Please design the back and sides of the packer's electrical cabinet. Heights are from the floor, depths from the cabinet's back.

Floor and roof are 3 mm steel plates, 840 mm wide and 384 mm deep. The floor's top is at 353 mm and the roof's underside at 1,847 mm; both get welded to your part. In front, a door closes on a foam gasket 15 mm wide. Its upright runs lie from 6.5 to 21.5 mm inside the cabinet's outer sides, and they need a flat land at the full depth of 384 mm. A loaded mounting plate, 740 mm wide and about 55 kg, goes in through the front and hangs on four steel channels welded across the back wall. The hall is dry but dusty. We need 20 a year.

Back, sides and gasket lands can all come from one sheet. I cut it by laser from 2 mm S235 and fold it four times, which leaves no upright seam to weld or to leak dust.

It is 840 mm wide, 384 mm deep and 1,494 mm high, so it fits exactly between floor and roof, whose edges then close it.

At the front each side turns inwards by 30 mm. The gasket ends 21.5 mm in, so the land has 8.5 mm to spare, and the opening is still 780 mm wide, 20 mm more than the mounting plate on each side. The returns also stiffen the free edges of the side walls.

Two millimetres is enough at the back because the channels run from side to side and spread the 55 kg; the sheet alone doesn't have to carry it at a few points.

The part in CadQuery (millimetres):

```python
"""Cabinet shell. Z is the height above the hall's floor, x = 0 is the middle of the width, and the back lies at y = 1320, with the front towards +Y."""

import cadquery as cq

DEPTH = 1750
BIG = 160
MID = 80
STILE = 40
UNDERSIDE = 110
BASE_TOP = UNDERSIDE + BIG
SHEET = 2
HEAVY_SHEET = 3
CABINET_X, CABINET_Y, CABINET_Z = (2955, 3795), (1320, DEPTH - STILE - 6), (BASE_TOP + MID, 1850)

CABINET_HALF = (CABINET_X[1] - CABINET_X[0]) / 2
CABINET_LIP = 30


def make_cabinet_shell():
    w, (back, front) = CABINET_HALF, CABINET_Y
    bottom, top = CABINET_Z[0] + HEAVY_SHEET, CABINET_Z[1] - HEAVY_SHEET
    height = top - bottom
    middle = (0, (back + front) / 2, bottom)

    outside = (
        cq.Workplane("XY", origin=middle)
        .rect(2 * w, front - back)
        .extrude(height)
        .edges("|Z")
        .fillet(2 * SHEET)
    )
    inside = (
        cq.Workplane("XY", origin=middle)
        .rect(2 * (w - SHEET), front - back - 2 * SHEET)
        .extrude(height)
        .edges("|Z")
        .fillet(SHEET)
    )
    # The front is open between the two lips
    opening = (
        cq.Workplane("XY", origin=(0, front, bottom))
        .rect(2 * (w - CABINET_LIP), 4 * SHEET)
        .extrude(height)
    )
    return outside.cut(inside).cut(opening)


result = make_cabinet_shell()
```
